All lines enter a sealed robot base through one removable panel. Seen from outside, with the origin in the middle of the opening, x to the right and y up:

- The base has an opening of 116 × 72 mm, and M4 threads at (−65, ±42), (14, ±42), (65, ±42) and, for earth, (65, 18). A gasket lies between. The face offers 150 × 100 mm.
- One main connector: flange 80 × 43 mm, 4 mm thick, cut-out 52.2 × 35 mm, M4 screws on 70 × 32 mm, lever pivots 55 mm across in height. Its cable leaves downward.
- Screwed-in fittings with 7 mm threads: one M16 × 1.5, one M10 × 1, two air ports M8 × 1, two vents M12 × 1.5 (15 mm hexagon) and one test plug M8 × 1.
- IP67. 1,000 a year.

Eight items have to share a small opening, and their threads stick out behind, so every fitting's hole must lie inside 116 × 72 mm. The connector goes low and left, centred at (−25, −10), with its cable free to drop. Air ports, vents and test plug stand in a row along the top at y = 25 to 31, clear of the lever's pivots, which end at y = 17.5. The M16 and M10 fittings fill the right side.

The panel is 5052 sheet, laser-cut to 144 × 96 mm with 6 mm corners, then tapped and painted. On the front a 13 mm circle round the earth hole at (65, 18) is masked: the earth screw's 12 mm washer must sit on bare metal, or the panel isn't earthed. Its 4 mm thickness is set by the fittings: it gives the M16 × 1.5 thread 2.7 turns without nuts behind. The connector's four M4 threads are in the panel too, so it can be changed from outside. They go right through, and the two at x = −60 lie over the gasket, outside the opening. Their screws are therefore M4 × 8, which end flush with the panel's back, and go in with thread lock, which seals them. The seven holes for the base's screws are 4.5 mm.

The model, in CadQuery:

```python
"""Connector panel."""

import cadquery as cq

CLEARANCE = {2.5: 2.9, 3: 3.4, 4: 4.5, 5: 5.5, 6: 6.6, 12: 13.5}
PANEL = (144, 96)
PANEL_T = 4
PANEL_R = 6
PANEL_SCREWS = [(u, v) for u in (-65, 14, 65) for v in (-42, 42)]
PANEL_EARTH = (65, 18)
PANEL_HOLES = [*PANEL_SCREWS, PANEL_EARTH]
CONNECTOR_CUT = (52.2, 35)
CONNECTOR_SCREWS = (70, 32)
CONNECTOR_AT = (-25, -10)
PORTS = {  # thread
    "Ethernet socket": 16,
    "IO socket": 10,
    "Air port": 8,
    "Vent plug": 12,
    "Test plug": 8,
}
PANEL_PORTS = [("Ethernet socket", (26, -5)), ("IO socket", (47, -25)), ("Air port", (-52, 25)), ("Air port", (-40, 30)), ("Vent plug", (-23, 28)), ("Vent plug", (-4, 28)),
               ("Test plug", (48, 31))]


def corners(w, h):
    return [(i * w / 2, j * h / 2) for i, j in ((1, 1), (-1, 1), (-1, -1), (1, -1))]


CONNECTOR_SPOTS = [(CONNECTOR_AT[0] + u, CONNECTOR_AT[1] + v) for u, v in corners(*CONNECTOR_SCREWS)]


def make_connector_panel():
    connector_cut = (
        cq.Workplane("XY")
        .center(*CONNECTOR_AT)
        .rect(*CONNECTOR_CUT)
        .extrude(PANEL_T)
        .edges("|Z")
        .fillet(2)
    )
    panel = (
        cq.Workplane("XY")
        .rect(*PANEL)
        .extrude(PANEL_T)
        .edges("|Z")
        .fillet(PANEL_R)
        .cut(connector_cut)
        .faces(">Z")
        .workplane(origin=(0, 0, PANEL_T))
        .pushPoints(PANEL_HOLES)
        .hole(CLEARANCE[4])
        .pushPoints(CONNECTOR_SPOTS)
        .hole(4)
    )
    for name, spot in PANEL_PORTS:
        panel = panel.pushPoints([spot]).hole(PORTS[name])
    return panel


result = make_connector_panel()
```
